What is wanted: the upper half of a cage that keeps a small quadcopter's propellers off ceilings and walls in slow contact.

- Datum: aircraft centre, z up from the floor.
- It sits on the lower half's belt at z = 30.3. The belt is 1.8 wide and 2.2 deep; its middle line is 92 from centre at mid-side and 79.4 x 79.4 at the corners, before they are rounded to 9. Beyond 98 from centre the lower belt's top falls away, to about 2.1 lower at the corners, so the dome rests on the middle of each side only.
- Behind the belt are eight openings, 5.2 x 1.75, 26.5 either side of each side's middle.
- Propellers: radius 38.1 about (±43.5, ±40.5), blades near z = 38, hubs up to z = 41.
- A USB plug must reach a socket at the front, on the centre line, at z = 34.
- Loads: 3 N down on the top, 2 N from the side.
- Within 210 mm across and 120 mm high, as light as possible.
- Taken off by hand for propeller changes. 20,000 a year.

Lightness and slow contact suit a springy lattice, moulded in polypropylene with a parting that follows every bar. Four corner ribs, 3.6 mm wide, run from the belt to a 34 mm crown plate and carry a bump on top. Between them stand four arches of 2.5 mm bar, tied to the corner ribs at z = 69. The front arch leaves about 64 mm between its legs for the plug.

The legs pass the blade circles by about 6 mm. Thicker bars would bend less but weigh more; as drawn, the dome guards against slow touches only.

Eight hooks enter the openings. Each hangs from a bridge above the belt, which gives it 4.6 mm to spring; its draft leaves it 0.81 mm thick at the root: 1.5 x 0.81 x 0.55 / 4.6² = 3.2 % strain. The barb's back slopes, so the dome peels off by hand. Beside each hook a stiff peg, with 0.1 mm play, locates the belt and spares the hook side loads.

The part in FreeCAD (millimetres):

```python
"""Dome."""

import math
import FreeCAD as App
import Part
from FreeCAD import Vector

DRAFT = 1
LATCH_PLAY = 0.2  # under every barb: the scatter of two mouldings
SIDES = (1, -1)
BELT_SIDE, BELT_CORNER, BELT_ROUND, BELT_T, BELT_H, BELT_Z = 92, 79.4, 9, 1.8, 2.2, 30.3
CROWN_D, CROWN_Z, CROWN_T = 34, 98, 1.7
TIE_Z, TIE_R = 68.6, 98
DOME_NODE, SPOKE_NODE = (37.5, 104.4), (31, 104.2)
CORNER_RIB = [(15.5, CROWN_Z), (22, 100), (29, 102.8), DOME_NODE, (47, 103.8), (59, 100.8), (70, 95.3), (84, 85.8), (92.5, 77.5), (TIE_R, TIE_Z), (104, 56), (108.3, 43), (110.05, 31)]
ARCH_TOP = (61.6, 96.2)
SPOKE = [(15.5, CROWN_Z), (18, 98.5), (22.5, 101.2), SPOKE_NODE, (44, 103.4), (53, 100.3), ARCH_TOP]
ARCH_TIE = (31.8, 81.4, TIE_Z)
ARCH = [(33.3, 89.1, 30.9), (33.2, 87.4, 43), (32.8, 84.7, 56), ARCH_TIE, (29, 76.2, 78.4), (25, 69.8, 87.3), (22, 65, 92.7), (19.2, 62.3, 95.3), (15, 61.6, 96), (8, *ARCH_TOP)]
ROUND, FLAT = 0.71, 0.78  # fullness of a bar's section; a bar is width, thickness, fullness
CORNER_BAR, ARCH_BAR, TIE_BAR, SPOKE_BAR, LIGHT_BAR = (3.6, 1.55, FLAT), (2.5, 1.45, FLAT), (2.6, 1.2, FLAT), (1.7, 1.25, FLAT), (1.5, 1.1, ROUND)
CATCH_AT, CATCH_W, CATCH_T, CATCH_BRIDGE = 26.5, 2.6, 0.9, 1  # each hook hangs from a bridge on top of the belt and springs over 4.6 mm
CATCH_BARB, CATCH_RAMP, CATCH_ROOM = 0.6, 0.35, 0.8  # a hook's barb, the fall of its back, by which it peels open, and the room behind the hook
EYE_WINDOW = (5.2, CATCH_ROOM + CATCH_T + 0.05)
CATCH_PEG, CATCH_PLAY = 1.4, 0.1  # beside each hook a stiff peg fills the eye and locates the belts
CATCH_X, CATCH_PEG_X = (CATCH_W - EYE_WINDOW[0]) / 2 + 0.2, (EYE_WINDOW[0] - CATCH_PEG) / 2 - 0.2


def polar(r, angle, z=0.0):
    return Vector(r * math.cos(math.radians(angle)), r * math.sin(math.radians(angle)), z)


def lean(height, angle=DRAFT):
    return height * math.tan(math.radians(angle))


def prism(points, way):
    """A polygon extruded along a vector."""
    return Part.Face(Part.makePolygon(points + [points[0]])).extrude(way)


def spline(points, **options):
    curve = Part.BSplineCurve()
    curve.interpolate(Points=points, **options)
    return curve


def bar_frames(path, count, across=None):
    """Frames along a bar, as origin, x and y: x lies across it, in the cage's surface."""
    frames = []
    length = path.length()
    for k in range(count):
        at = path.parameterAtDistance(length * k / (count - 1), path.FirstParameter)
        p, way = path.value(at), path.tangent(at)[0]
        x = Vector(across or way.cross(p - Vector(0, 0, 15))).normalize()
        frames.append((p, x, way.cross(x)))
    return frames


def bar(path, size, across=None):
    """A bar of rounded section along a curve."""
    w, t, f = size[0] / 2, size[1] / 2, size[2]
    frames = bar_frames(path, max(5, round(path.length() / 4)), across)
    if isinstance(path, Part.LineSegment):
        p, x, y = frames[0]
        ellipse = Part.Ellipse(p + x * w, p + y * t, p)
        return Part.Face(Part.Wire(ellipse.toShape())).extrude(path.EndPoint - path.StartPoint)
    section = [(0, 1), (-f, f), (-1, 0), (-f, -f), (0, -1), (f, -f), (1, 0), (f, f)]
    wires = []
    for p, x, y in frames:
        curve = spline([p + x * (u * w) + y * (v * t) for u, v in section],
                       PeriodicFlag=True, Parameters=[float(k) for k in range(9)])
        wires.append(Part.Wire(curve.toShape()))
    return Part.makeLoft(wires, True, False, False, 8)


def rib(profile, angle, size):
    """A bar in the upright plane at that angle: its curve, size and cross direction."""
    return spline([polar(r, angle, z) for r, z in profile]), size, polar(1, angle + 90)


def turned(point, angle):
    return App.Rotation(Vector(0, 0, 1), angle).multVec(Vector(*point))


def dome_bars():
    bars = []
    for quarter in range(0, 360, 90):
        bars += [rib(CORNER_RIB, quarter + 45, CORNER_BAR), rib(SPOKE, quarter, SPOKE_BAR)]
        arch = ARCH + [(-x, y, z) for x, y, z in ARCH[::-1]]
        bars.append((spline([turned(p, quarter) for p in arch]), ARCH_BAR, None))
        for s in SIDES:
            a, b = turned((s * ARCH_TIE[0], *ARCH_TIE[1:]), quarter), polar(TIE_R + 0.2, quarter + 90 - s * 44.25, TIE_Z)
            bars.append((Part.Arc(a, (a + b) * 0.5 + polar(1, quarter + 90 - s * 20), b), TIE_BAR, None))
            bars.append((Part.LineSegment(polar(SPOKE_NODE[0], quarter + s * 0.5, SPOKE_NODE[1]), polar(DOME_NODE[0], quarter + s * 44, DOME_NODE[1])), LIGHT_BAR, None))
    return bars


def belt_plan(grow):
    """The rounded square of the belts, grown outward from their middle."""
    side, corner, r = BELT_SIDE + grow, BELT_CORNER + grow * 0.8, BELT_ROUND + grow
    sag = side - corner
    radius = (corner ** 2 + sag ** 2) / (2 * sag)
    middle = side - radius  # the centre of a side's arc lies at (0, middle), that of a corner's at (c, c)
    c = (middle + math.sqrt(2 * (radius - r) ** 2 - middle ** 2)) / 2
    x = c * radius / (radius - r)
    y = middle + (c - middle) * radius / (radius - r)
    tip = c + r / math.sqrt(2)
    edges = []
    for quarter in range(0, 360, 90):
        for arc in (((x, y), (0, side), (-x, y)), ((-x, y), (-tip, tip), (-y, x))):
            edges.append(Part.Arc(*[turned(p, quarter) for p in arc]).toShape())
    return Part.Face(Part.Wire(edges))


def belt(z, height):
    up = Vector(0, 0, height)
    part = belt_plan(BELT_T / 2).extrude(up).cut(belt_plan(-BELT_T / 2).extrude(up))
    return part.translated(Vector(0, 0, z))


def catch_places():
    """Eight places on the inner face of the belts; y points outward."""
    sag = BELT_SIDE - BELT_CORNER
    radius = (BELT_CORNER ** 2 + sag ** 2) / (2 * sag)
    turn = math.degrees(math.asin(CATCH_AT / radius))
    up = Vector(0, 0, 1)
    return [App.Placement(Vector(0, 0, 0), App.Rotation(up, quarter))
            * App.Placement(Vector(0, BELT_SIDE - radius, BELT_Z), App.Rotation(up, s * turn))
            * App.Placement(Vector(0, radius - BELT_T / 2, 0), App.Rotation())
            for quarter in range(0, 360, 90) for s in SIDES]


def dome_hook():
    back, face, low, top = -CATCH_ROOM, -CATCH_ROOM - CATCH_T, -BELT_H - LATCH_PLAY, BELT_H + CATCH_BRIDGE
    bridge = [(back, BELT_H - 0.2), (back + 0.25, BELT_H + 0.05), (0.05, BELT_H + 0.05), (0.05, BELT_H - 0.3), (1.3, BELT_H - 0.3), (0.6, top), (face + 0.6, top), (face + lean(top - low), top - 0.6)]
    barb = [(face, low), (face - CATCH_BARB, low - CATCH_RAMP), (face - CATCH_BARB, low - CATCH_RAMP - 0.2), (face + 0.3, low - 2), (back - lean(top - low), low - 2)]
    return prism([Vector(CATCH_X - CATCH_W / 2, y, z) for y, z in bridge + barb], Vector(CATCH_W, 0, 0))


def dome_peg():
    outer, inner, top, middle, low = -CATCH_PLAY, CATCH_PLAY - EYE_WINDOW[1], BELT_H - 0.2, BELT_H / 2, -BELT_H - 0.3
    side = [(0.4, 0.2), (0.4, top), (inner + 0.5, top), (inner, middle), (inner + lean(middle - low), low + 0.9), (inner + 0.45, low), (outer - 0.45, low),
            (outer - lean(BELT_H), low + 0.9), (outer, 0.2)]
    flank = [(CATCH_PEG / 2 - lean(abs(z - middle)), z) for z in (low, middle, top)]
    peg = prism([Vector(CATCH_PEG_X - CATCH_PEG, y, z) for y, z in side], Vector(2 * CATCH_PEG, 0, 0))
    return peg.common(prism([Vector(CATCH_PEG_X + s * x, 1, z) for s in SIDES for x, z in flank[::s]], Vector(0, -4, 0)))


def make_dome():
    crown = Part.makeCylinder(CROWN_D / 2, CROWN_T, Vector(0, 0, CROWN_Z - CROWN_T / 2))
    crown = crown.makeFillet(0.5, [e for e in crown.Edges if isinstance(e.Curve, Part.Circle)])
    catches = [catch.transformed(place.toMatrix()) for catch in (dome_hook(), dome_peg()) for place in catch_places()]
    return crown.multiFuse([belt(BELT_Z, BELT_H), *(bar(*b) for b in dome_bars()), *catches]).removeSplitter()


result = make_dome()
Part.show(result)
```
